Please design the ring that softens the end of a wheel suspension's travel. It sits round a 16 mm upright rod, against the flat face of a guide block. The bush in that block is flush with the face and 18 mm in outside diameter; the ring must not bear on it. Measured from the rod's axis, the block's face is solid from 9.5 mm out to 15 mm in every direction.

At mid travel the part that strikes is 33 mm from the block's face, and 30 mm of free movement must remain. The striking face is flat and at least 28 mm across. At the end of travel each ring takes 200 N, now and then with a knock. There is rain, road dirt and a trace of grease. We need 3,200 a year.

With 33 mm between the faces and 30 mm to stay free, the ring can be 3 mm thick. That suits NBR sheet cut on a steel-rule die: the tool is cheap, there is no mould, and the rubber stands grease.

The hole is 19 mm, so it clears the 18 mm bush by 0.5 mm all round and the rod by 1.5 mm, and never drags on the moving rod. The outside is 28 mm, the full width of the striking face. The area is π/4 × (28² − 19²) = 332 mm², so 200 N presses with 0.6 MPa, which solid rubber bears for years.

Both faces are flat, so either one can be bonded to the block. A ring this thin takes the noise and sharpness out of a knock, but stores little energy.

CAD program (build123d, mm):

```python
"""Buffer."""

from build123d import *

BUFFER_D = 28
BUFFER_HOLE = 19
BUFFER_T = 3
Z = Vector(0, 0, 1)
BASE = (Align.CENTER, Align.CENTER, Align.MIN)
CUT = Mode.SUBTRACT


def facing(at, way, across=None):
    """A place whose z axis points along way."""
    return Plane(at, x_dir=across, z_dir=way).location


def pegs(d, spots, way, length, mode=Mode.ADD):
    with Locations(*[facing(p, way) for p in spots]):
        Cylinder(d / 2, length, align=BASE, mode=mode)


def drill(d, spots, way, depth, lead_in=0):
    pegs(d, spots, way, depth, CUT)
    if lead_in:
        with Locations(*[facing(p, way) for p in spots]):
            Cone(d / 2 + lead_in, d / 2, lead_in, align=BASE, mode=CUT)


with BuildPart() as buffer:
    Cylinder(BUFFER_D / 2, BUFFER_T, align=BASE)
    drill(BUFFER_HOLE, [(0, 0, 0)], Z, BUFFER_T)

result = buffer.part
```
